Needed: 60 a year of the outer side plate that holds the tilt servo of a drone's camera gimbal. Heights are from the tilt axis.

- At the axis, the plate covers a block with M3 threads 12 mm above and below. It must keep in a bearing whose outside is 13 mm, without touching its 7.6 mm inner ring.
- At the top, a block from 93 to 113 mm has M3 threads 8 mm either side of centre at 103. The plate's top fits between two walls 26 mm apart.
- The servo's case, 40 x 20 mm, passes through the plate. Its output stands at 71.4 mm and the case's middle 10 mm lower. Its lugs take M3 screws on 48 x 10 mm.
- The servo must slide 0.4 mm each way to tension its toothed belt, which pulls up to 105 N toward the axis.
- The plate swings with the camera, so keep it light.

The two walls fix the width: 25.8 mm leaves 0.1 mm a side. The plate runs from 21 mm below the axis, with rounded lower corners, up to 113 mm. It is cut by laser from 1.5 mm 6061-T6, tumbled and anodised.

A 9.5 mm hole at the axis overlaps the bearing's outer ring and clears the inner one by almost 1 mm all round, so the plate doubles as the bearing's retainer.

The servo's window is 41.4 mm high, and the four lug slots are 4 mm long for 3 mm screws. That gives 0.5 mm of slide each way, with the case still 0.2 mm clear. The lugs lie flat on the plate, which keeps the output square to the belt; the slots are only 3.2 mm wide, so the screws slide straight along the line to the axis.

Beside the window just 2.7 mm of plate is left on each side. The servo's case bridges this stretch, since its lugs are screwed down above and below the opening. A 7 mm hole at 25 mm takes out a little more mass.

The part in build123d (millimetres):

```python
"""Servo cheek plate. The slots let the servo slide, to tension its belt."""

from math import degrees
from build123d import *

THIN = 1.5
M3_CLEAR = 3.4
ARM_Z = 366
CLAMP_H = 12.5
LOWER_T = 2.5
LOWER_Z = ARM_Z - CLAMP_H - LOWER_T
BAY_H = 54
FLOOR_Z = LOWER_Z - BAY_H
ROLL_Z = FLOOR_Z - 38.5
TILT_Z = FLOOR_Z - 151.5
TILT_STOPS, STOP_PIN, STOP_R, STOP_ANGLE, STOP_SLOT, STOP_DISC = (-20, 102), (3, 12), 20, 240, 4, 50  # degrees below level
BRIDGE_GAP = 26
CHEEK_LOW = -21
CHEEK_TOP = ROLL_Z - TILT_Z
CORNER_H = 20
CORNER_CHEEK_HOLES = 8
EARS = 24
TILT_LIP = 9.5
SERVO = (40, 20, 26)
SERVO_LUGS = (48, 10)
SERVO_OFFSET = 10
TILT_CENTRES = 71.4
CUT = Mode.SUBTRACT


def holes(points, d):
    with BuildSketch(mode=Mode.PRIVATE) as sketch:
        with Locations(*points):
            Circle(d / 2)
    return sketch.sketch


def servo_holes(output, way):
    """Lug holes of a servo whose output lies at that place along its length, and whose case runs that way."""
    return [(output + way * SERVO_OFFSET + a * SERVO_LUGS[0] / 2, b * SERVO_LUGS[1] / 2) for a in (-1, 1) for b in (-1, 1)]


def cheek_outline(stop=False):
    """x along the aircraft, y up from the tilt axis."""
    with BuildSketch(mode=Mode.PRIVATE) as sketch:
        with Locations((0, (CHEEK_TOP + CHEEK_LOW) / 2)):
            Rectangle(BRIDGE_GAP - 0.2, CHEEK_TOP - CHEEK_LOW)
        fillet(sketch.vertices().group_by(Axis.Y)[0], 12)
        fillet(sketch.vertices().group_by(Axis.Y)[-1], 2)
        if stop:
            Circle(STOP_DISC / 2)
            fillet([v for v in sketch.vertices() if 1 < v.Y < STOP_DISC / 2], 3)
            play = degrees((STOP_SLOT - STOP_PIN[0]) / 2 / STOP_R)
            SlotArc(CenterArc((0, 0), STOP_R, STOP_ANGLE - TILT_STOPS[1] + play, TILT_STOPS[1] - TILT_STOPS[0] - 2 * play), STOP_SLOT, mode=CUT)
        Circle(TILT_LIP / 2, mode=CUT)
        add(holes([(0, -EARS / 2), (0, EARS / 2)] + [(side * CORNER_CHEEK_HOLES, CHEEK_TOP - CORNER_H / 2) for side in (-1, 1)], M3_CLEAR), mode=CUT)
    return sketch.sketch


with BuildPart() as plate:
    with BuildSketch():
        add(cheek_outline())
        with Locations((0, TILT_CENTRES - SERVO_OFFSET)):
            RectangleRounded(SERVO[1] + 0.4, SERVO[0] + 1.4, 1.5, mode=CUT)
        with Locations(*[(x, y) for y, x in servo_holes(TILT_CENTRES, -1)]):
            SlotOverall(4, 3.2, rotation=90, mode=CUT)
        add(holes([(0, 25)], 7), mode=CUT)
    extrude(amount=THIN)

result = plate.part
```
